A rotor pushes 40 mm balls (40.6 at most) in a queue up a tube. This is the tube's right half, x > 0; a left half closes it at x 0. Datum: the tube's vertical axis, y rearward, z from the robot's feet.

- Path: in at y -73, z 89, heading rearward; a bend of 40 mm radius; up to z 331, where a 43 mm bore follows.
- Left half: 2.3 mm screw holes at (y, z) 29, 160; 29, 255; 29, 320; -0.4, 72.5.
- Ahead of y -40 the feeder's own wall guides the balls up to z 87.
- Hopper: screw boss above, at x 32, y 0, z 210.
- Sensor: 6 mm barrel at y -14.3, z 98.4; its screw at y -26.3, z 91.4, seat x 31.
- An 8 mm coil spring, along x at y -99, z 113, from x -15 to 33, must be held at its right end.
- The queue shows in front, z 233 to 323.
- Jam force 18 N. 3,000 a year.

A bend this tight cannot be cored in one piece, so the tube splits along its middle plane and each half draws straight out of the mould. ABS is enough for 18 N. The bore is 43 mm, 2.4 more than the largest ball, and the wall 2.5 mm.

A 2 mm flange along the back of the tube and round the bend carries the four screw points. Ahead of y -40 this half starts at z 87.3, just above the feeder's wall, and forms a hood over the balls. From the hood an arm reaches forward to the spring's socket. That socket is 7.8 mm wide and 8 deep, so the 8 mm coil screws in tight and needs no other fixing.

A lug under the hopper's boss has a slot that opens outward, which allows for scatter in the width. The sensor gets a 6.2 mm hole and its own post. Half of a 19.5 mm window shows the queue, too narrow for a ball to leave.

The model, in build123d:

```python
"""Ball tube right."""

from math import acos, cos, radians, sin, tan
from build123d import *

WALL = 2.5
DRAFT = 0.6
SMALL_PILOT, SMALL_CLEAR, SMALL_BOSS = 2.3, 3.3, 6.2  # for 2.9 thread-forming screws
BORE = 43  # ball way
FEED_X, FEED_Y = -34, 38
RACE_UNDER = 64.5
RACE_FLOOR = 67.5
RACE_SIDE = 87
ROTOR_TOP = 97
COIL = 8
COIL_SEAT = 7.8
STRIP_TIP, STRIP_Y, STRIP_Z, STRIP_LENGTH, STRIP_SEAT = 19, -12, 113, 48, 8  # from the rotor's axis: it holds back what lies above the pockets, ahead of the hood
PAN_Y = 125
SIGHT_W, SIGHT_LOW, SIGHT_HIGH = 20.5, 233, 330
RISER_OUTSIDE, RISER_BEND, RISER_MOUTH, RISER_TOP = 48, 40, -73, 331
RISER_LOW = RACE_FLOOR + BORE / 2
RISER_SCREWS = [(29, 160), (29, 255), (29, 320), (-RISER_BEND + 69 * sin(radians(35)), RISER_LOW + RISER_BEND - 69 * cos(radians(35)))]
RISER_LUG_X, RISER_LUG_Z = 32, 210
SENSOR_EYE, SENSOR_SCREW, SENSOR_X = (-14.3, 98.4), (-26.3, 91.4), 31


def spot(axis, u, v, w):
    """A point at (u, v) across the axis and w along it."""
    return Vector(*{"x": (w, u, v), "y": (u, w, v), "z": (u, v, w)}[axis])


def lean(height, draft=DRAFT):
    return height * tan(radians(draft))


def rect(u0, u1, v0, v1, r=0):
    return [(u0, v0, r), (u1, v0, r), (u1, v1, r), (u0, v1, r)]


def sketch(corners, axis="z", at=0, inset=0):
    """A face through corners (u, v) or (u, v, radius), drawn in by inset."""
    points = [Vector(c[0], c[1]) for c in corners]
    hand = 1 if sum(a.cross(b).Z for a, b in zip(points, points[1:] + points[:1])) > 0 else -1
    turns = []
    for k, corner in enumerate(corners):
        come, go = (points[k] - points[k - 1]).normalized(), (points[(k + 1) % len(points)] - points[k]).normalized()
        tip = points[k] + Vector(0, 0, hand).cross(come + go) * inset / (1 + come.dot(go))
        if len(corner) > 2 and corner[2]:
            r, half = max(corner[2] - inset * (1 if come.cross(go).Z * hand > 0 else -1), 0.3), acos(come.dot(go)) / 2
            turn = [tip - come * r * tan(half), tip + (go - come).normalized() * (r / cos(half) - r), tip + go * r * tan(half)]
        else:
            turn = [tip]
        turns.append([spot(axis, p.X, p.Y, at) for p in turn])
    edges = []
    for turn, after in zip(turns, turns[1:] + turns[:1]):
        edges += [Edge.make_three_point_arc(*turn)] if len(turn) == 3 else []
        edges += [Edge.make_line(turn[-1], after[0])] if (turn[-1] - after[0]).length > 1e-5 else []
    return Face(Wire(edges))


def block(axis, start, end, corners, draft=DRAFT, inset=0):
    """The outline drawn along the axis, narrowing from start to end by the draft."""
    if not draft:
        return Solid.extrude(sketch(corners, axis, start, inset), spot(axis, 0, 0, end - start))
    faces = sketch(corners, axis, start, inset), sketch(corners, axis, end, inset + lean(abs(end - start), draft))
    return Solid.make_loft([face.outer_wire() for face in faces], ruled=True)


def boss(axis, at, start, end, d, draft=DRAFT):
    """A round boss or core pin of diameter d at start, which widens toward end."""
    plane, height = Plane(spot(axis, *at, start), z_dir=spot(axis, 0, 0, end - start)), abs(end - start)
    return Solid.make_cone(d / 2, d / 2 + lean(height, draft), height, plane) if draft else Solid.make_cylinder(d / 2, height, plane)


def hole(axis, at, start, end, d):
    return boss(axis, at, start, end, d, 0)


def pilot(axis, at, mouth, floor, d):
    """A cored hole for a thread-forming screw."""
    return boss(axis, at, mouth, floor, d + 0.05, -0.55) if abs(floor - mouth) > 8.5 else hole(axis, at, mouth, floor, d)


def join(*solids):
    add(list(solids))


def cut(*solids):
    add(list(solids), mode=Mode.SUBTRACT)


def half_space(axis, side, at=0):
    return block(axis, at, at + side * 900, rect(-900, 900, -900, 900), 0)


def duct(path, d):
    """A round rod along a path in the y-z plane."""
    return Solid.sweep(Face(Wire.make_circle(d / 2, Plane(path @ 0, x_dir=(0.6, 0.8 * (path % 0).Z, -0.8 * (path % 0).Y), z_dir=path % 0))), path)


def riser_path(past=0):
    top = RISER_LOW + RISER_BEND
    arc = [(0, -RISER_BEND + RISER_BEND * sin(radians(a)), top - RISER_BEND * cos(radians(a))) for a in (0, 45, 90)]
    return Wire([Edge.make_line((0, RISER_MOUTH - past, RISER_LOW), arc[0]), Edge.make_three_point_arc(*arc), Edge.make_line(arc[2], (0, 0, RISER_TOP + past))])


def tube_slot():
    half, low, high = (SIGHT_W - 1) / 2, SIGHT_LOW, SIGHT_HIGH - 7
    return block("y", -15, -90, [(0, low), (half, low + 3), (half, high - 3), (0, high), (-half, high - 3), (-half, low + 3)], -DRAFT)


def rotor_room(side):
    """What is cut away under the hood: here for the feeder's wall, in the left half higher up, for the rotor's arms."""
    return block("x", -40, 40, rect(RISER_MOUTH - 5, -RISER_BEND, RACE_UNDER - 5, RACE_SIDE + 0.3 if side > 0 else ROTOR_TOP + 1), 0)


STRIP_AT = FEED_Y + STRIP_Y - PAN_Y, STRIP_Z  # y from the tube's vertical axis, and z
STRIP_END = FEED_X + STRIP_TIP + STRIP_LENGTH


def arm_outline():
    (y, z), low, high = STRIP_AT, STRIP_Z - 14, STRIP_Z - 4
    return [(y - 7, z - 7, 6), (y + 7, z - 8), (RISER_MOUTH - 4, low), (RISER_MOUTH + 3, low), (RISER_MOUTH + 3, high), (y + 7, z + 7, 3), (y - 7, z + 7, 6)]


def before_mouth():
    return block("z", RISER_LOW, STRIP_Z + 20, [(-1, RISER_MOUTH + 0.1), (STRIP_END, RISER_MOUTH - 0.3), (STRIP_END, -130), (-1, -130)], 0)


def stripper_arm():
    """It reaches forward from the hood, outside the feeder's wall, with the coil spring's socket."""
    return [block("x", 10, STRIP_END + WALL, arm_outline()).cut(before_mouth()), boss("x", STRIP_AT, STRIP_END - STRIP_SEAT, STRIP_END + 1, COIL + 4)]


side = 1

with BuildPart() as part:
    add(duct(riser_path(), RISER_OUTSIDE))
    flange = [(0, RISER_TOP), (33, RISER_TOP, 3), (33, RISER_LOW - 33, RISER_BEND + 33), (-RISER_BEND - 0.01, RISER_LOW - 33), (-RISER_BEND - 0.01, RISER_LOW), (0, RISER_LOW, RISER_BEND)]
    join(block("x", 0, side * 2, flange, 0).cut(half_space("y", -1, -RISER_BEND + 8)), *[boss("x", at, side * (9 if side < 0 else 3), 0, SMALL_BOSS) for at in RISER_SCREWS],
         block("x", side * 20, side * (RISER_LUG_X + 5), rect(-7, 7, RISER_LUG_Z - 3.1, RISER_LUG_Z + 0.1), 0.5))
    if side > 0:
        join(boss("x", SENSOR_SCREW, SENSOR_X, 20, SMALL_BOSS), *stripper_arm())
        cut(pilot("x", SENSOR_SCREW, SENSOR_X, 23.3, SMALL_PILOT), hole("x", SENSOR_EYE, 18, 26, 6.2), hole("x", STRIP_AT, STRIP_END - STRIP_SEAT, STRIP_END, COIL_SEAT))
    cut(duct(riser_path(2), BORE), half_space("x", -side), rotor_room(side), *[hole("x", at, -9, 9, SMALL_PILOT if side < 0 else SMALL_CLEAR) for at in RISER_SCREWS])
    cut(tube_slot(), block("z", RISER_LUG_Z - 4, RISER_LUG_Z + 1, [(side * (RISER_LUG_X - 1.7), -1.65, 1.6), (side * 40, -1.8), (side * 40, 1.8), (side * (RISER_LUG_X - 1.7), 1.65, 1.6)], 0))

result = part.part
```
